A palm-sized drone needs its body closed from below and its circuit board carried. Positions are in mm from the drone's centre, y forward, z from the ground. The shell above ends at z 17 and takes 1.4 screws at (±13.6, −24.6) and (±13.5, 26.6); the frame takes six more, in bosses whose lower faces lie at z 14.6 at (±17.8, 0) and (±17.3, 31.6) and at z 15.4 at (±10.6, −27.9), and a crash pushes each of its four arms up with 15 N. The board's underside is at z 16.2; it is 25.2 wide, has 2.1 holes at (±9.8, −14), and a nose 17.6 wide reaches y 34.5. At the rear a tongue, from x −2 to 7.2, carries the USB socket over this part's rear wall to y −27.3. Under the board are a switch, 9 by 3.6, at (0, 23.5), a barometer at (0, 15.4) with a 5 mm square of foam between it and the floor, lamps at (−2.4, −23), (−8.2, 17.3) and (−10.2, −10.6), and motor leads that enter at both sides at y ±5.9. The battery, 23 wide, slides in from the front at z 17.2. We need 100,000 a year.

Besides closing the body, this part ties the frame's arms together, so six ears reach out under the frame's bosses. They are 1.6 mm thick and moulded in one with the walls. PA6 suits them because it gives in a crash and doesn't crack at the screws. Walls are 1 mm and the floor 0.9, with a trough 1.9 mm deeper along the middle.

The board rests on shelves at its edges and on two shouldered pegs, 1.7 mm in its 2.1 holes. The pegs end at z 17.2, where the battery rides on them. In front the tray runs on under the board's nose as a chin. Its side walls become skids with a 30 degree ramp, which lift the battery's nose to the right height. Notches for the leads widen by 0.9 mm to each side at the rim and gather the wires as the tray closes. The floor has a window for the switch and 2 mm holes for the lamps. Everything draws up or down, so the mould needs no slide.

CAD program (CadQuery, mm):

```python
"""Tray."""

import math
import cadquery as cq

FRONT, REAR = 1, -1
DRAFT = 0.6
RAIL_IN = 8.4
SEAM = 17
BODY_HALF = 15.15
BODY_REAR = -26.2
BODY_WALL = 1
BODY = [(0, BODY_REAR), (BODY_HALF, BODY_REAR, 1.3), (BODY_HALF, 30.6, 1.2), (RAIL_IN, 26.7), (RAIL_IN - 0.6, 24.2), (0, 24.2)]
POSTS = [(13.6, -24.6), (13.5, 26.6)]
FLARE_R = 2.75
TRAY_BOTTOM, TRAY_FLOOR, EAR_TOP = 13, 0.9, 14.6
KEEL_BOTTOM, KEEL_HALF, KEEL_SOLE = 11.1, 5.6, 3.8
KEEL_FRONT = 13.6  # the keel ends behind the barometer's foam
EAR_X = 17.8
EAR_R = 2
SHELF_YS = (-16, 16)
CHIN_HALF, CHIN_FRONT = 10.2, 35.8  # the tray runs on in front, under the board's nose
SKID_REAR, SKID_TIP, SKID_RAMP = 22, 38.5, 30  # the chin's side walls are ramped skids that lead the battery in
LEAD_NOTCH_W, LEAD_NOTCH_FLARE = 2.4, 0.9  # gathers a pair of leads as the tray closes
FRONT_EAR = (17.3, 31.6)
REAR_EAR = (10.6, -27.9)
REAR_EAR_R = 1.4
REAR_LIFT = 0.8  # the rear ears and bosses stand so much higher than the front ones
REAR_SEAT, REAR_EAR_TOP = TRAY_BOTTOM + REAR_LIFT, EAR_TOP + REAR_LIFT
BOARD_WAY_HALF = 9.7  # the tray's rear wall is cut down under the board
CLEAR_D = 1.6
HEAD_D = 2.7
HEAD_SEAT = 15.6
BOARD_T = 0.8
BOARD_HALF = 12.6
BOARD_Z = SEAM - BOARD_T
NOSE_HALF = 8.8
NOSE_FRONT = 34.5
BOARD_PEG = (9.8, -14)
BOARD_PEG_D = 2
PLUG_AT = (9.4, 5.6)
LEAD_Z = BOARD_Z - 1.05
LAMPS, LAMP_WINDOW = {"rear": (-2.4, -23), "front": (-8.2, 17.3), "charge": (-10.2, -10.6)}, 2  # they shine down through the tray
SWITCH_Y = 23.5
SWITCH_L = 9
SWITCH_W = 3.6
PACK_BOTTOM = 17.2


def tan(degrees):
    return math.tan(math.radians(degrees))


def outline(points):
    """A polygon through (u, v) or (u, v, corner radius)."""
    corners = [p[:2] for p in points]
    sketch = cq.Sketch().polygon(corners + corners[:1])
    for p in points:
        if len(p) > 2:
            sketch = sketch.vertices(cq.selectors.NearestToPointSelector((*p[:2], 0))).fillet(p[2]).reset()
    return sketch


def both_sides(half):
    """The whole of an outline whose right half runs from the middle line to the middle line."""
    straight = [half[0][1] == half[1][1], half[-1][1] == half[-2][1]]
    return half[straight[0]:len(half) - straight[1]] + [(-p[0], *p[1:]) for p in half[-2:0:-1]]


def beside(course, distance):
    """The course moved to its left, with its corner radii kept concentric."""
    ways = [(cq.Vector(*b[:2]) - cq.Vector(*a[:2])).normalized() for a, b in zip(course, course[1:])]
    moved = []
    for p, a, b in zip(course, ways[:1] + ways, ways + ways[-1:]):
        q = cq.Vector(*p[:2]) + cq.Vector(-a.y - b.y, a.x + b.x) * (distance / (1 + a.dot(b)))
        moved.append((q.x, q.y, *(max(r - math.copysign(1, a.cross(b).z) * distance, 0.3) for r in p[2:])))
    return moved


def level(z):
    return cq.Workplane("XY", origin=(0, 0, z))


def drafted(plan, start, to):
    """A prism that narrows from the height start to the height to."""
    prism = level(start).placeSketch(outline(plan)).extrude(abs(to - start), taper=DRAFT)
    return prism.mirror("XY", (0, 0, start)) if to < start else prism


def across(points, plane):
    """A side view drawn right through the tray."""
    return cq.Workplane(plane).placeSketch(outline(points)).extrude(60, both=True)


def cones(places, z, bottom_r, top_r, height):
    cone = cq.Solid.makeCone(bottom_r, top_r, height)
    return level(z).pushPoints(places).eachpoint(lambda place: cone.moved(place), True)


def pairs(*places):
    return [(side * x, *rest) for x, *rest in places for side in (1, -1)]


def rectangle(x0, y0, x1, y1):
    return [(x0, y0), (x1, y0), (x1, y1), (x0, y1)]


def keel(inset):
    """The trough along the tray's middle, or with inset the room in it."""
    top, slope = TRAY_BOTTOM + inset + 0.2, (KEEL_HALF - KEEL_SOLE) / (TRAY_BOTTOM - KEEL_BOTTOM)
    half, rear = KEEL_SOLE - 0.45 * inset, BODY_REAR + 0.2 + inset
    wide = half + slope * (top - KEEL_BOTTOM - inset)
    side = [(rear, top), (rear + 0.3, KEEL_BOTTOM + inset, 0.5), (KEEL_FRONT - inset - 2, KEEL_BOTTOM + inset, 0.5), (KEEL_FRONT - inset, top)]
    section = both_sides([(0, KEEL_BOTTOM + inset), (half, KEEL_BOTTOM + inset, 1), (wide, top), (0, top)])
    return across(section, "XZ").intersect(across(side, "YZ"))


TRAY = [*BODY[:3], (CHIN_HALF, 27.7, 0.5), (CHIN_HALF, CHIN_FRONT, 0.4), (0, CHIN_FRONT)]


def tray_room():
    """The tray's inside, with the ways for leads and board.."""
    inside = beside([(-1, BODY_REAR), *TRAY[1:-1], (-1, TRAY[-1][1])], BODY_WALL)
    room = (
        drafted(both_sides([(0, inside[0][1]), *inside[1:-1], (0, inside[-1][1])]), SEAM, TRAY_BOTTOM + TRAY_FLOOR)
        .union(keel(TRAY_FLOOR))
        .cut(cones(pairs(*POSTS), TRAY_BOTTOM, FLARE_R - 0.1, FLARE_R - 0.15, 5))
    )
    for side, end in pairs((1, FRONT), (1, REAR)):
        y, half = end * (PLUG_AT[1] + 0.3), LEAD_NOTCH_W / 2
        notch = [(y - half, LEAD_Z - 0.7), (y + half, LEAD_Z - 0.7), (y + half + LEAD_NOTCH_FLARE, SEAM), (y - half - LEAD_NOTCH_FLARE, SEAM)]
        room = room.union(cq.Workplane("YZ", origin=(side * BODY_HALF, 0, 0)).polyline(notch).close().extrude(2, both=True))
    return (
        room
        .union(drafted(rectangle(-BOARD_WAY_HALF, BODY_REAR - 1, BOARD_WAY_HALF, BODY_REAR + 2), SEAM, BOARD_Z - 0.8))  # passes under the board's edge and tongue
        .union(drafted(rectangle(-BOARD_HALF + 1.1, BODY_REAR - 1, BOARD_HALF - 1.1, BODY_REAR + 4), SEAM, BOARD_Z - 0.3))
    )


def tray_fittings():
    """Right side: shelves for the board with tabs that enter the shell, and the peg and skid that the battery rides on.."""
    floor, wall = TRAY_BOTTOM + TRAY_FLOOR - 0.2, BODY_HALF - BODY_WALL
    part = drafted(rectangle(NOSE_HALF / 2 - 0.4, NOSE_FRONT - 0.5, NOSE_HALF / 2 + 0.4, CHIN_FRONT - 0.5), floor, BOARD_Z)
    for y in SHELF_YS:
        part = part.union(drafted(rectangle(BOARD_HALF - 1, y - 0.4, wall + 0.3, y + 0.4), floor, BOARD_Z))
        for outer, top in ((wall + 0.3, SEAM), (wall - 0.08, SEAM + 1.2)):  # up to the seam the tab is one with the wall
            part = part.union(drafted(rectangle(BOARD_HALF + 0.3, y - 0.38, outer, y + 0.38), floor, top))
    ramp = [(CHIN_FRONT - 0.5, PACK_BOTTOM), (SKID_TIP + 1, PACK_BOTTOM), (SKID_TIP + 1, PACK_BOTTOM - (SKID_TIP + 1.5 - CHIN_FRONT) * tan(SKID_RAMP))]
    skid = drafted(rectangle(CHIN_HALF - BODY_WALL - 0.1, SKID_REAR, CHIN_HALF + 0.05, SKID_TIP), TRAY_BOTTOM, PACK_BOTTOM).cut(across(ramp, "YZ"))
    peg = (
        level(floor).center(*BOARD_PEG)
        .circle(BOARD_PEG_D / 2 - 0.15).extrude(PACK_BOTTOM - floor)
        .faces(">Z").edges().chamfer(0.25)
    )
    return part.union(skid).union(cones([BOARD_PEG], floor, 1.35, 1.3, BOARD_Z - floor)).union(peg)


def ear(middle, tip, width, bottom, top):
    """A slot-shaped plate around its middle, with one end's centre at the tip."""
    dx, dy = tip[0] - middle[0], tip[1] - middle[1]
    return (
        level(bottom).center(*middle)
        .slot2D(2 * math.hypot(dx, dy) + width, width, math.degrees(math.atan2(dy, dx)))
        .extrude(top - bottom)
    )


def rear_ears():
    """The right ear under the frame's rear boss, rooted in the tray's rear wall and in its corner boss.."""
    x, y = REAR_EAR
    wall_root, post_root = [
        ear(((x + root[0]) / 2, (y + root[1]) / 2), REAR_EAR, 2 * REAR_EAR_R, REAR_SEAT, REAR_EAR_TOP)
        for root in ((x, BODY_REAR), POSTS[0])
    ]
    return wall_root.union(post_root)


def make_tray():
    # ears under the frame's bosses
    ears = (
        ear((EAR_X - 2, 0), (EAR_X, 0), 2 * EAR_R, TRAY_BOTTOM, EAR_TOP)
        .union(ear((FRONT_EAR[0] - 1.6, FRONT_EAR[1] - 2), FRONT_EAR, 2 * EAR_R - 0.4, TRAY_BOTTOM, EAR_TOP))
        .union(rear_ears())
    )
    fittings = tray_fittings()
    screws = pairs(*POSTS, (EAR_X, 0), FRONT_EAR, REAR_EAR)
    # window for the switch
    switch_window = (
        cq.Workplane("XY", origin=(0, SWITCH_Y, TRAY_BOTTOM))
        .rect(SWITCH_L + 0.8, SWITCH_W + 1).extrude(TRAY_FLOOR)
        .edges("|Z").fillet(0.5)
    )
    return (
        drafted(both_sides(TRAY), TRAY_BOTTOM, SEAM)
        .union(keel(0))
        .union(cones(pairs(*POSTS), TRAY_BOTTOM, FLARE_R + 0.07, FLARE_R, SEAM - TRAY_BOTTOM))
        .union(ears)
        .union(ears.mirror("YZ"))
        .cut(tray_room())
        .union(fittings)
        .union(fittings.mirror("YZ"))
        .cut(level(TRAY_BOTTOM).pushPoints(screws).circle(CLEAR_D / 2).extrude(SEAM - TRAY_BOTTOM))
        .cut(cones(pairs(*POSTS), TRAY_BOTTOM, HEAD_D / 2 + 0.25, HEAD_D / 2 + 0.15, HEAD_SEAT - TRAY_BOTTOM))
        .cut(level(KEEL_BOTTOM).pushPoints(list(LAMPS.values())).circle(LAMP_WINDOW / 2).extrude(TRAY_BOTTOM + TRAY_FLOOR - KEEL_BOTTOM))
        .cut(switch_window)
    )


result = make_tray()
```
